Job: close the lower end of a robot's upper arm and carry the bracket that holds the elbow servo. The upper arm is two flat plates, 35.6 mm wide, with their inner faces 28 mm apart.

Datum is the face on which the bracket sits, centred between the plates. Each plate has 2.7 mm holes 5 mm back from that face, 12 mm either side of centre. The bracket's base is 1.9 mm thick, with eight 2.2 mm holes on a 16 mm circle and an 8.6 mm hole in the middle. The elbow's lead, four 1.3 mm wires, runs down inside the arm and out through that hole. Its plug can be fitted afterwards.

The joint sees up to 2.3 N m. It's in plain view, so it should look finished. Ten a year.

The screws come from three directions, two plates and the bracket, and all need threads in one small body. That calls for a solid block, milled from 6061 and tapped: 34 x 28 x 10 mm. The 28 fits between the arm's plates, and the 34 stays just inside their width.

With 10 mm of thickness the plates' M2.5 threads sit in the middle, 5 mm of metal on either side of their axes. They are 7.5 mm deep. Of the bracket's eight holes I use four, with M2 threads 5.5 mm deep. At 2.3 N m the worst of these screws pulls about 130 N, or 64 MPa.

An 8.5 mm hole carries the wires, with a snap-in bush against chafing. That leaves 2.75 mm of wall to the M2 threads. The side threads run at x = ±12, clear of both. Black anodising gives the finish.

The part in FreeCAD (millimetres):

```python
"""Elbow mount. Closes the upper arm; z = 0 is the face on which the elbow servo's bracket is screwed."""

import math
import FreeCAD as App
import Part
from FreeCAD import Vector

BLOCK = 10
PITCH = {2: 0.4, 2.5: 0.45}
EDGE_TAP = 7.5  # thread in the block's sides, for the plates' screws
SMALL = {"face": 14, "circle": 16}
MOUNT_W, MOUNT_SCREW_X, MOUNT_WAY = 34, 12, 8.5


def polar(r, angle):
    return r * math.cos(math.radians(angle)), r * math.sin(math.radians(angle))


def horn_points(servo, count=8):
    """The eight holes in the bracket's base, in the pattern of the servo's horn; six leave out the pair toward +Y, four take every other one."""
    used = {8: range(8), 6: (0, 3, 4, 5, 6, 7), 4: (0, 2, 4, 6)}[count]
    return [polar(servo["circle"] / 2, 22.5 + 45 * k) for k in used]


def drilled_depth(d, depth):
    return depth + 2 * PITCH[d]


def tapped(shape, taps):
    for at, along, d, depth in taps:
        shape = shape.cut(Part.makeCylinder(d / 2, depth, at, along))
        shape = shape.cut(Part.makeCylinder((d - PITCH[d]) / 2, drilled_depth(d, depth), at, along))
    return shape


MOUNT_TAPS = [(Vector(x, s * SMALL["face"], -BLOCK / 2), Vector(0, -s, 0), 2.5, EDGE_TAP)
              for s in (1, -1) for x in (MOUNT_SCREW_X, -MOUNT_SCREW_X)]
MOUNT_FACE_TAPS = [(Vector(x, y, 0), Vector(0, 0, -1), 2, 5.5) for x, y in horn_points(SMALL, 4)]

mount = Part.makeBox(MOUNT_W, 2 * SMALL["face"], BLOCK, Vector(-MOUNT_W / 2, -SMALL["face"], -BLOCK))
corners = [e for e in mount.Edges if e.BoundBox.ZLength > BLOCK / 2]
mount = mount.makeFillet(1, corners)
mount = mount.cut(Part.makeCylinder(MOUNT_WAY / 2, BLOCK, Vector(0, 0, -BLOCK)))  # cable way
mount = tapped(mount, MOUNT_TAPS + MOUNT_FACE_TAPS)

result = mount
Part.show(result)
```
